This plate carries a spindle, its motor and the belt between them, hanging beneath a machine's deck. Datum: the spindle's axis on the plate's underside; y towards the motor, in mm.

From below comes a bearing housing with a 25.96 × 3 spigot and four M4 screws on a 19.5 radius at 45 degrees. Its 22 mm upper bearing ends flush with the spigot and must be kept from rising; the spindle there is 11.5 across. Also from below, a NEMA 23 motor: 38.1 pilot, M4 screws on a 47.14 square, centre at y = 75.6, adjustable by 3 each way. Its screws end in loose threaded bars on top.

Four pillars stand on top at (±36, −22) and (±36, 100), with 7.96 × 2 spigots and M4 screws through them from below. A sensor needs M3 threads at (−33, 0) and (−40, 0).

The belt pulls up to 67 N, and the motor weighs 0.7 kg. Dry interior, 200 a year.

What matters is that spindle and motor stay parallel, so both seat on the same face. I mill the plate from 6061, 8 mm thick, and cut the bearing seat and the motor's slots from below in one clamping.

The bearing housing's spigot enters a 26 mm recess, 3 mm deep. Above it the hole narrows to 18 mm: the spindle passes, and the shoulder holds down the bearing's outer ring. The remaining 5 mm at the shoulder is stiff against these loads, and the full 8 mm takes the M4 threads.

The motor gets a 38.5 mm wide slot for its pilot and four 4.5 mm slots for its screws, each with 6 mm between end centres. The pilot's slot guides the motor straight along the belt while it is tensioned.

The pillar seats are 2.2 mm deep for 2 mm spigots, so the pillars bear on their shoulders. The outline, 88 by 139 mm, leaves 8 to 9 mm beyond the pillar centres.

The part in CadQuery (millimetres):

```python
"""Drive plate."""

import cadquery as cq

CLEARANCE = {3: 3.4, 4: 4.5, 5: 5.5, 6: 6.6}

DRIVE_T = 8
PILLAR_SPIGOT = (8, 2)
DRIVE_CORNERS = [(-44, -30), (44, -30), (44, 109), (-44, 109)]
CORNER_R = 8
PILLARS = [(x, y) for y in (-22, 100) for x in (-36, 36)]
BELT_CENTRES = 75.6
BELT_TAKE_UP = 6
HOME_SCREWS = (-33, -40)
MOTOR_PILOT = 38.1
MOTOR_HOLES = 47.14
MOTOR_SCREWS = [(i * MOTOR_HOLES / 2, j * MOTOR_HOLES / 2 + BELT_CENTRES) for j in (-1, 1) for i in (-1, 1)]
CARTRIDGE_SPIGOT = (26, 3)
CARTRIDGE_LIP = (18, 3)
CARTRIDGE_SCREW_R = 19.5

MOTOR_SLOT = MOTOR_PILOT + 0.4

plate = (
    cq.Workplane("XY")
    .polyline(DRIVE_CORNERS)
    .close()
    .extrude(DRIVE_T)
    .edges("|Z")
    .fillet(CORNER_R)
)

# Slots along y, for the belt take-up
plate = (
    plate
    .pushPoints([(0, BELT_CENTRES)])
    .slot2D(BELT_TAKE_UP + MOTOR_SLOT, MOTOR_SLOT, 90)
    .cutBlind(DRIVE_T)
    .pushPoints(MOTOR_SCREWS)
    .slot2D(BELT_TAKE_UP + CLEARANCE[4], CLEARANCE[4], 90)
    .cutBlind(DRIVE_T)
)

# Cartridge seat, its M4 screws and the M3 home screws, from the underside
plate = (
    plate
    .pushPoints([(0, 0)])
    .circle(CARTRIDGE_LIP[0] / 2)
    .cutBlind(DRIVE_T)
    .pushPoints([(0, 0)])
    .circle(CARTRIDGE_SPIGOT[0] / 2)
    .cutBlind(CARTRIDGE_SPIGOT[1])
    .polarArray(CARTRIDGE_SCREW_R, 45, 360, 4)
    .circle(4 / 2)
    .cutBlind(DRIVE_T)
    .pushPoints([(x, 0) for x in HOME_SCREWS])
    .circle(3 / 2)
    .cutBlind(DRIVE_T)
)

# Pillar screws, counterbored from the top
result = (
    plate
    .copyWorkplane(cq.Workplane("XY", origin=(0, 0, DRIVE_T)))
    .pushPoints(PILLARS)
    .cboreHole(CLEARANCE[4], PILLAR_SPIGOT[0], PILLAR_SPIGOT[1] + 0.2)
)
```
